Design the hub that joins a rubber tyre to the driven axle of a small robot mop. Distances run outward along the axle from the hub's inner end.
- Axle end: 2.5 mm stainless steel, knurled, reaching to 8 mm. It turns the hub in both directions.
- A fixed bearing flange, 8 mm across, lies 0.3 mm inboard of the hub's inner end.
- A fixed guard wall ends 0.1 mm inboard, beyond 6 mm radius.
- Tyre: rubber, 10 mm wide, from 1.9 to 11.9 mm, 32 mm outside, bore 25.2 mm before stretching. Its bore will be shaped to suit the hub, and it must neither creep round nor walk off.
- Torque up to 140 mN m on one wheel; 3 N running load, 50 N if leaned on.
- Damp floors; 200,000 a year.

The axle's grip comes first. An 8 mm deep bore, 0.03 mm under the axle's size, is pressed over the knurl. At 140 mN m the shear round it is 112 N over 63 mm², or 1.8 MPa, which ABS holds. The bore is closed at its outer end.

Only a small nose, 5.4 mm across, faces the bearing. It is 1 mm high and so keeps the web and rim 1.1 mm away from the guard wall.

The rim is 26 mm across and stretches the tyre by 3%. A ridge 1 mm high and 2.4 mm wide, under the tyre's middle, holds it sideways. Six notches in the ridge, 3 mm wide, take rubber keys: 140 mN m at 13.5 mm radius is 10 N shared by six.

A 1.6 mm web and six 1 mm ribs join boss and rim without thick sections. The mould parts at the ridge, so no slide is needed.

The model, in CadQuery:

```python
"""Wheel hub. Its origin is the middle of the nose that faces the bearing, at the hub's inner end. The ridge round its rim holds the tyre sideways, and the ridge's notches drive it."""

from math import radians, tan
import cadquery as cq

DRAFT = 0.7
LEAD_IN = 0.3
TYRE_WIDE = 10
TRACK = 84
RIM_D = 26
AXLE_GRIP = 8
KNURL_TIGHT = 0.03
AXLE_END_D = 2.5
HUB_X, HUB_NOSE, SPOKES = 35.1, 1, 6
RIDGE_OUT = 1
RIDGE_WIDE = 2.4
TYRE_KEY = 3
TYRE_Z = TRACK / 2 - TYRE_WIDE / 2 - HUB_X


def lean(height, angle=DRAFT):
    return abs(height) * tan(radians(angle))


def turned(points):
    """A closed section of (radius, z) points, revolved about the z axis."""
    return cq.Workplane("XZ").polyline(points).close().revolve(360, (0, 0, 0), (0, 1, 0))


def bore(mouth, floor, d, lead=LEAD_IN):
    """Straight pin hole with a lead-in at the mouth."""
    return turned([(0, mouth), (d / 2 + lead, mouth), (d / 2, mouth + lead), (d / 2, floor), (0, floor)])


def block(xs, ys, root, tip, turn=0, draft=DRAFT):
    """A rib or pocket that spans xs and ys at its tip and is drafted toward its root, turned about the z axis."""
    wide, deep = xs[1] - xs[0], ys[1] - ys[0]
    more = 2 * lean(tip - root, draft)
    return (
        cq.Workplane("XY", origin=(sum(xs) / 2, sum(ys) / 2, root))
        .rect(wide + more, deep + more)
        .workplane(offset=tip - root)
        .rect(wide, deep)
        .loft(ruled=True)
        .rotate((0, 0, 0), (0, 0, 1), turn)
    )


def about(middle, width):
    return (middle - width / 2, middle + width / 2)


rim, top, web = RIM_D / 2, TYRE_Z + TYRE_WIDE, HUB_NOSE + 1.6
near, far = about(TYRE_Z + TYRE_WIDE / 2, RIDGE_WIDE)
hub = turned([(0, 0), (2.7, 0), (3, HUB_NOSE), (rim - 0.4, HUB_NOSE), (rim - 0.06, HUB_NOSE + 0.4), (rim, near), (rim + RIDGE_OUT, near), (rim + RIDGE_OUT - 0.05, far), (rim, far),
              (rim - 0.06, top - 0.4), (rim - 0.4, top), (rim - 1.7, top), (rim - 1.85, web), (3.05, web), (2.9, AXLE_GRIP + 1.5), (0, AXLE_GRIP + 1.5)])
# round both corners at the foot of the web's recess
hub = hub.edges("%CIRCLE").filter(lambda e: abs(e.Center().z - web) < 0.001).fillet(0.6)
for turn in range(0, 360, 360 // SPOKES):
    hub = hub.union(block((2, rim - 1), about(0, 1), web, AXLE_GRIP + 0.5, turn))
    hub = hub.cut(block((rim + 0.05, rim + 2 * RIDGE_OUT), about(0, TYRE_KEY), far, near, turn))
hub = hub.cut(bore(0, AXLE_GRIP, AXLE_END_D - KNURL_TIGHT))

result = hub
```
